- Closes the underside of a hollow gantry beam over each leg, and joins beam to leg so that the beam can be taken off.
- Datum: centre of the leg's top face, x along the beam.
- The leg's top plate has six M20 threads at x −200, 0, 200 and y ±140, and a 160 mm cable hole at the centre.
- Two 16 mm dowels stand 18 mm out of it at x ±200, y 0. They are reamed in another jig, so their pitch may differ by 0.05 mm.
- The beam's side plates stand 470 mm apart inside; its end plate's inner face is at 285 mm. The leg is 600 mm wide.
- Screws are reached from above through a 480 x 360 mm hatch.
- Load per joint: 750 N m about the beam's axis and 8 kN of weight.
- 120 a year.

The moment is small for this joint: 750 N m over 280 mm of screw pitch is 2.7 kN, or 0.9 kN on each of three M20 screws. What matters is that the beam comes back to the same place.

I cut the plate from S235 by laser, 570 x 470 mm, so it fits between the beam's walls and welds to them. Welding pulls it out of flat, so the joint face, the holes and the slot are machined on the finished beam. It is 22 mm thick, which swallows the 18 mm of dowel.

The screw holes are 22 mm, so the screws only clamp. One dowel gets a reamed 16 mm hole. The other gets a slot 1 mm longer than the pin, pointing at the first: it stops rotation but forgives the 0.05 mm of pitch error, where two round holes could jam. The 160 mm centre hole continues the cable way.

The part in build123d (millimetres):

```python
"""Beam flange."""

from typing import NamedTuple
from build123d import *

ADD, CUT = Mode.ADD, Mode.SUBTRACT
HERE = Location()
PITCH = {3: 0.5, 4: 0.7, 5: 0.8, 6: 1, 8: 1.25, 10: 1.5, 12: 1.75, 16: 2, 20: 2.5}
CLEARANCE = {3: 3.4, 4: 4.5, 5: 5.5, 6: 6.6, 8: 9, 10: 11, 12: 13.5, 16: 17.5, 20: 22}
SLOT_PLAY, SLOT_TRAVEL = 0.02, 1  # a pin that only clocks a piece lies in a slot so much wider and longer than itself


class Bolts(NamedTuple):
    """Socket screws. Their places lie in the joint face, z toward the heads; grip: what lies under a head, besides a lock washer of the thickness `washer`."""
    m: int
    length: int
    grip: float
    places: list
    washer: float = 0

    @property
    def depth(self):
        return self.length - self.grip + max(1, round(1.6 * PITCH[self.m], 1))

    def first(self, count):
        return self._replace(places=self.places[:count])

    def last(self, count):
        return self._replace(places=self.places[-count:])


PORTAL_W = 4600
PORTAL_D = 500
LEG_W, CLEAR_H, HAUNCH = 600, 2350, 400
WALL = 15
JOINT_PLATE = 22
DUCT_D = 160
INNER_D, LEG_X, LEG_TOP = PORTAL_D - 2 * WALL, (PORTAL_W - LEG_W) / 2, CLEAR_H - HAUNCH
LEG_BOLTS = Bolts(20, 45, JOINT_PLATE, [Pos(side * LEG_X + x, y, LEG_TOP) for side in (-1, 1) for x in (-200, 0, 200) for y in (-140, 140)])
LEG_DOWELS, LEG_DOWEL_D = [(-200, 0), (200, 0)], 16
LEG_SLOT = Pos(*LEG_DOWELS[1])  # the beam's flange takes the second dowel in a slot


def rod(d, z0, z1, at=HERE, mode=ADD):
    """A cylinder along the z axis of one place or several."""
    with Locations(*[place * Pos(0, 0, (z0 + z1) / 2) for place in (at if isinstance(at, list) else [at])]):
        Cylinder(d / 2, abs(z1 - z0), mode=mode)


def outline(points, radius=0):
    """A polygon, with rounded corners if a radius is given."""
    with BuildSketch(mode=Mode.PRIVATE) as sketch:
        add(Face(Wire.make_polygon(points if Face(Wire.make_polygon(points)).normal_at().Z > 0 else points[::-1])))
        if radius:
            fillet(sketch.vertices(), radius)
    return sketch.sketch.face()


def oblong(x0, y0, x1, y1, radius=0):
    return outline([(x0, y0), (x1, y0), (x1, y1), (x0, y1)], radius)


def local(places, frame):
    return [frame.inverse() * place for place in places]


def slotted(d, deep, places):
    with BuildSketch(*(Plane(place) for place in places)) as slots:
        SlotOverall(d + SLOT_PLAY + SLOT_TRAVEL, d + SLOT_PLAY)
    extrude(slots.sketch, deep, mode=CUT)


def plate(length, width, thick, *holes, radius=0):
    """A cut plate round its middle, on z = 0; holes: (diameter, points)."""
    with BuildPart() as part:
        extrude(oblong(-length / 2, -width / 2, length / 2, width / 2, radius), thick)
        for d, points in holes:
            rod(d, 0, thick, [Pos(*point) for point in points], CUT)
    return part.part


def middle(bolts, count, frame):
    return [tuple(place.position)[:2] for place in local(bolts.places[:count], frame)]


LEFT_JOINT = Pos(-LEG_X, 0, LEG_TOP)
DUCT = (DUCT_D, [(0, 0)])

with BuildPart() as part:
    add(plate(LEG_W - 2 * WALL, INNER_D, JOINT_PLATE, DUCT, (CLEARANCE[LEG_BOLTS.m], middle(LEG_BOLTS, 6, LEFT_JOINT)), (LEG_DOWEL_D, LEG_DOWELS[:1])))
    slotted(LEG_DOWEL_D, JOINT_PLATE, [LEG_SLOT])

result = part.part
```
